Air tubes and leads lie in the open channel along the front of a robot's vertical stage, and this part keeps them in over its full 1,230 mm. The stage is 75 mm wide with a 9 mm leg each side of the channel; from its lower end, the legs' middles, 33 mm either side of centre, have M4 threads at 30, 180, 310, 560 and 1,205 mm, with one more at 950 mm on the right, and a bracket on the left side, 640 mm up, begins 10 mm behind the front. A bundle of about a dozen 3 to 4 mm tubes and leads must get in between 820 and 915 mm up, the stage moves at 4 m/s and can be stopped at 175 m/s², and 300 are needed a year.

Everything on this stage has to be accelerated, so weight decides the material. In 2 mm aluminium sheet the strip weighs about 0.6 kg; in steel it would be 1.8 kg. A hard stop at 175 m/s² then pulls with about 105 N, shared by eleven M4 fixings.

A flat strip of that length would flutter between screws. Both edges are bent back and lap the stage's sides by 9 mm, which stiffens it and ends 1 mm before the bracket. The strip is 81 mm wide outside, so each return has 1 mm of play.

The tubes enter through a slot of 140 x 46 mm centred at 850 mm, wide enough for edge protection as well.

The screw holes lie only about 1 mm from where the bends begin. Cut beforehand they would be pulled oval, so they are drilled after bending.

The part in build123d (millimetres):

```python
"""Duct strip. Closes the channel that the tubes and leads lie in.
Drawn lying down: y runs up the stage from its lower end, and z = 0 is the face that bears on the stage's legs."""

import math
from build123d import *

CLEAR = {3: 3.4, 4: 4.5, 5: 5.5, 6: 6.6, 8: 9, 10: 11, 12: 13.5, 16: 18}
SHEET, BEND_R = 2, 2


def grid(firsts, seconds):
    return [(a, b) for a in firsts for b in seconds]


def both(size, middle=0):
    return (middle - size, middle + size)


STAGE_W = 75
STAGE_L = 1230
STAGE_WALL = 9
STAGE_LEG = (STAGE_W - STAGE_WALL) / 2
STRIP_W, STRIP_RETURN, STRIP_SCREWS = 81, 11, grid(both(STAGE_LEG), (30, 180, 310, 560, 1205))
DUCT_STRIP = [[(-STRIP_W / 2, 0, SHEET), (STRIP_W / 2, 0, SHEET), (STRIP_W / 2, STAGE_L, SHEET), (-STRIP_W / 2, STAGE_L, SHEET)],
              *[[(x, 0, SHEET), (x, STAGE_L, SHEET), (x, STAGE_L, SHEET - STRIP_RETURN), (x, 0, SHEET - STRIP_RETURN)] for x in both(STRIP_W / 2)]]
STRIP_SLOT, STRIP_SLOT_Z = (140, 46), 850  # where the tubes enter the channel: length and width, and the height of its middle
PANEL_STUDS = [(STAGE_LEG, 950)]
DOWN = (Align.CENTER, Align.CENTER, Align.MAX)
WAYS = {"+x": (1, 0, 0), "-x": (-1, 0, 0), "+y": (0, 1, 0), "-y": (0, -1, 0), "+z": (0, 0, 1), "-z": (0, 0, -1)}


def spots(way, at, points):
    """Places on the face that looks that way and lies at that coordinate; points are the other two coordinates, in the order x, y, z."""
    k = "xyz".index(way[1])
    return [Location(Plane((*p[:k], at, *p[k:]), x_dir=(0, 1, 0) if k == 0 else (1, 0, 0), z_dir=WAYS[way])) for p in points]


def drill(places, d, depth):
    with Locations(*places):
        Cylinder(d / 2, depth, align=DOWN, mode=Mode.SUBTRACT)


def panels_of(sheet, inward):
    """Sheet metal as a base panel and its flanges, each given by its corners on one face of the sheet; the metal lies inward of the base.
    A flange begins with two points on an edge of an earlier panel. Gives each panel cut back for its bends, with the bend that carries it."""
    def cut_back(corners, point, way, by):
        depth, kept = [(c - point).dot(way) - by for c in corners], []
        for a, b, da, db in zip(corners, corners[1:] + corners[:1], depth, depth[1:] + depth[:1]):
            kept += [a] * (da >= 0) + ([a + (b - a) * (da / (da - db))] if da * db < 0 else [])
        return kept

    panels = [dict(corners=[Vector(p) for p in sheet[0]], normal=Vector(inward))]
    for points in sheet[1:]:
        corners = [Vector(p) for p in points]
        start, along = corners[0], (corners[1] - corners[0]).normalized()
        parent = next(p for p in panels if all(abs((c - p["corners"][0]).dot(p["normal"])) < 1e-6 for c in corners[:2]))
        out = along.cross(parent["normal"])
        out *= -math.copysign(1, sum((c - start).dot(out) for c in parent["corners"]))
        onward = (corners[2] - start - along * (corners[2] - start).dot(along)).normalized()
        angle = math.atan2(onward.dot(parent["normal"]), onward.dot(out))
        setback = (BEND_R + SHEET * (angle > 0)) * math.tan(abs(angle) / 2)
        parent["corners"] = cut_back(parent["corners"], start, -out, setback)
        panels.append(dict(corners=cut_back(corners, start, onward, setback), normal=parent["normal"] * math.cos(angle) - out * math.sin(angle),
                           parent=parent, start=start, along=along, out=out, onward=onward, angle=angle, setback=setback))
    for p in panels[1:]:
        edges = [[(c - p["start"]).dot(p["along"]) for c in corners if abs((c - p["start"]).dot(way) - p["setback"]) < 1e-6]
                 for corners, way in ((p["corners"], p["onward"]), (p["parent"]["corners"], -p["out"]))]
        p["span"] = max(map(min, edges)), min(map(max, edges))
    return panels


def folded(sheet, inward):
    with BuildPart() as part:
        for p in panels_of(sheet, inward):
            extrude(Face(Wire.make_polygon(p["corners"])), SHEET, dir=p["normal"])
            if "parent" in p:
                normal, root = p["parent"]["normal"], p["start"] - p["out"] * p["setback"]
                a, b = [root + p["along"] * s for s in p["span"]]
                centre = a + normal * (BEND_R + SHEET if p["angle"] > 0 else -BEND_R)
                edge = Face(Wire.make_polygon([a, b, b + normal * SHEET, a + normal * SHEET]))
                revolve(edge, Axis(centre, p["out"].cross(normal) * math.copysign(1, p["angle"])), math.degrees(abs(p["angle"])))
    return part.part


INWARD = {"Hood lid": (0, 0, -1), "Hood base": (0, 1, 0), "Chain deck": (0, 0, 1), "Chain outrigger": (0, 0, -1), "Chain holder": (0, -1, 0), "Right wing": (0, 1, 0),
          "Left wing": (0, 1, 0), "Top cover": (0, 1, 0), "Top panel": (0, 1, 0), "Valve tray": (0, -1, 0), "Cabinet box": (0, 0, 1), "Cabinet corner": (0, 1, 0), "Cabinet lid": (0, 0, -1), "Chain tray": (0, 0, 1),
          "Duct strip": (0, 0, -1), "Cover bracket": (0, 0, 1)}

with BuildPart() as strip:
    add(folded(DUCT_STRIP, INWARD["Duct strip"]))
    drill(spots("-z", 0, STRIP_SCREWS + PANEL_STUDS), CLEAR[4], SHEET)
    with BuildSketch():
        with Locations((0, STRIP_SLOT_Z)):
            SlotOverall(*STRIP_SLOT, rotation=90)
    extrude(amount=SHEET, mode=Mode.SUBTRACT)

result = strip.part
```
